This is the upright pivot of a small robot's tail caster. It stands in a block that carries the rollers and turns in two ball bearings above. Heights are from the block's top.

- The block has a 3 mm bore, walled all round for 5.5 mm of its depth, and the pin must stay in it without screws.
- Two 684 bearings (4 x 9 x 4 mm, inner ring 5.6 mm outside) are stacked from 1.5 to 9.5 mm.
- A fixed lip with a 7.6 mm bore lies just under the bearings, from 0.5 to 1.5 mm.
- The pin must hold the caster up when the robot is lifted. A 7.6 mm hole, 4 mm deep, is free above the bearings.
- The rollers push up with as much as 100 N, 5.5 mm behind the pin's axis.
- One piece a year.

All its features are round and on one axis, so the pin is turned, in 303 stainless steel, which cuts cleanly and doesn't rust.

A collar 1.5 mm high carries the load from block to bearings. At 5.5 mm in diameter it touches only the inner ring and clears the lip by about 1 mm all round.

Above it, a 4 mm seat runs through both bearings. A groove for a 3.2 mm E-clip follows at once, so that the clip holds the caster up when the robot is lifted. The pin ends 1.85 mm above the bearings, inside the free hole.

The tip is 3.03 mm in diameter and 5 mm long, a press fit of 0.03 mm, with a chamfer to start it.

The tip is the weak point. If it took the whole moment, it would see 100 x 5.5 / 2.73 = 200 MPa, near the yield of soft bar. The collar's rim takes a share, but this load needs a test.

CAD program (CadQuery, mm):

```python
"""Caster pin. Its collar stands on the block at z = 0, and carries the swivel's inner rings."""

import cadquery as cq

LEAD_IN = 0.3
ROLLER = (4, 9, 4)  # bearing 684
MOUNT_LIP = 1
MOUNT_SEAT = 2 * ROLLER[2]
PIN_COLLAR_D, PIN_COLLAR = 5.5, MOUNT_LIP + 0.5
BLOCK_PIN_BORE = 3
PRESS = 0.03
PIN_TIP = 5
AXLE_END = 1.2
CLIP_GROOVE_D = 3.2
CLIP_GROOVE = 0.65
PIN_L = PIN_COLLAR + MOUNT_SEAT + CLIP_GROOVE + AXLE_END

tip, seat, groove = (BLOCK_PIN_BORE + PRESS) / 2, ROLLER[0] / 2, PIN_COLLAR + MOUNT_SEAT
pin = (
    cq.Workplane("XZ")
    .polyline([
        (0, -PIN_TIP), (tip - LEAD_IN, -PIN_TIP), (tip, LEAD_IN - PIN_TIP), (tip, 0), (PIN_COLLAR_D / 2, 0), (PIN_COLLAR_D / 2, PIN_COLLAR),
        (seat, PIN_COLLAR), (seat, groove), (CLIP_GROOVE_D / 2, groove), (CLIP_GROOVE_D / 2, groove + CLIP_GROOVE), (seat, groove + CLIP_GROOVE),
        (seat, PIN_L - LEAD_IN), (seat - LEAD_IN, PIN_L), (0, PIN_L)])
    .close()
    .revolve(360, (0, 0), (0, 1))
)

result = pin
```
